- Left side member of a spraying quadcopter's centre frame. It carries half the tank and landing gear; 200 a year.
- Datum: the rail's middle; y to the rear, z up.
- Corner pieces enter both ends with spigots 25.7 wide and 55.7 high, from y ±230 to shoulders at ±292. Their M5 threads lie on top at y ±252 and ±270.
- Leg plates, outboard: M5 threads in the spigots at y ±261 ±23, z ±15.
- Load cells, 30 wide, on top at y -222 and 96; M5 screws 30 either side of each.
- Tank buffer (y -206) and battery guide (y 176), inboard: 4 mm screws from outboard at z ±11, with 7 mm spacers.
- M5 cable clips below, at y -185, 0 and 185, 8 inboard.
- A rotor lifts each end with 430 N, 724 from the middle.
- Fertiliser and rain.

The spigots ask for a 26 x 56 mm inside, and the load cells for a 30 mm top. Stock 60 x 30 x 2 mm box in 6061-T6 gives both, so the rail is only sawn to 584 mm, drilled and anodised.

If nothing relieves the rotors, the middle carries 430 N x 724 mm = 311 N m. At a section with one 7 mm hole the modulus is about 4,700 mm³, so the stress is 66 MPa, far below yield.

Over the spigots, plain 5.3 mm holes let the screws reach the corner's threads. Elsewhere a 2 mm wall is too thin for a thread, so cells and clips get 7 mm holes for rivet nuts.

For buffer and guide, the outer wall is opened to 7.1 mm. The spacer passes through it and bears on the inner wall, so tightening can't crush the box. Four 3.2 mm holes near the middle are spare.

The model, in CadQuery:

```python
"""Left rail."""

import cadquery as cq

BOX_W, BOX_H, BOX_WALL = 30, 60, 2
RAIL_X = 205
RAIL_END = 292
RAIL_SPIGOT = 230
LEG_Y, PLATE_SCREWS, RAIL_SCREW_Y, RAIL_SPARES = 261, (23, 15), (252, 270), (30, 11)
CELL_Y = (-222, 96)
CELL_PITCH = 60
CLIP_Y = (-185, 0, 185)
CLIP_X = 197
GUIDE_Y, BUFFER_Y, GUIDE_SCREW_Z = 176, -206, 11
SPACER_D = 7
SIDES, CORNERS = (1, -1), ((1, -1), (-1, -1), (1, 1), (-1, 1))
CLEAR = {3: 3.2, 4: 4.3, 5: 5.3, 6: 6.4}
NUT_HOLE = 7

PLATE_HOLES = [(end * LEG_Y + a * PLATE_SCREWS[0], b * PLATE_SCREWS[1]) for end in SIDES for a, b in CORNERS]
CELL_NUT_Y = [y for cell in CELL_Y for side in SIDES if abs(y := cell + side * CELL_PITCH / 2) < RAIL_SPIGOT]
GUIDE_SCREWS = [(y, side * GUIDE_SCREW_Z) for y in (GUIDE_Y, BUFFER_Y) for side in SIDES]
SPARE_HOLES = [(a * RAIL_SPARES[0], b * RAIL_SPARES[1]) for a, b in CORNERS]

outer = cq.Workplane("YZ", origin=(BOX_W / 2, 0, 0))
top = cq.Workplane("XY", origin=(0, 0, BOX_H / 2))
bottom = cq.Workplane("XY", origin=(CLIP_X - RAIL_X, 0, -BOX_H / 2))

box = (
    cq.Workplane("XZ")
    .rect(BOX_W, BOX_H)
    .rect(BOX_W - 2 * BOX_WALL, BOX_H - 2 * BOX_WALL)
    .extrude(RAIL_END, both=True)
)

result = (
    box
    .copyWorkplane(outer)
    .pushPoints(PLATE_HOLES)
    .hole(CLEAR[5], 2 * BOX_WALL)
    .copyWorkplane(outer)
    .pushPoints(GUIDE_SCREWS)
    .hole(CLEAR[4], BOX_W)
    .copyWorkplane(outer)
    .pushPoints(GUIDE_SCREWS)
    .hole(SPACER_D + 0.1, 2 * BOX_WALL)
    .copyWorkplane(top)
    .pushPoints([(0, end * y) for end in SIDES for y in RAIL_SCREW_Y])
    .hole(CLEAR[5], 2 * BOX_WALL)
    .copyWorkplane(top)
    .pushPoints([(0, y) for y in CELL_NUT_Y])
    .hole(NUT_HOLE, 2 * BOX_WALL)
    .copyWorkplane(outer)
    .pushPoints(SPARE_HOLES)
    .hole(CLEAR[3], 2 * BOX_WALL)
    .copyWorkplane(bottom)
    .pushPoints([(0, y) for y in CLIP_Y])
    .circle(NUT_HOLE / 2)
    .cutBlind(2 * BOX_WALL)
)
```
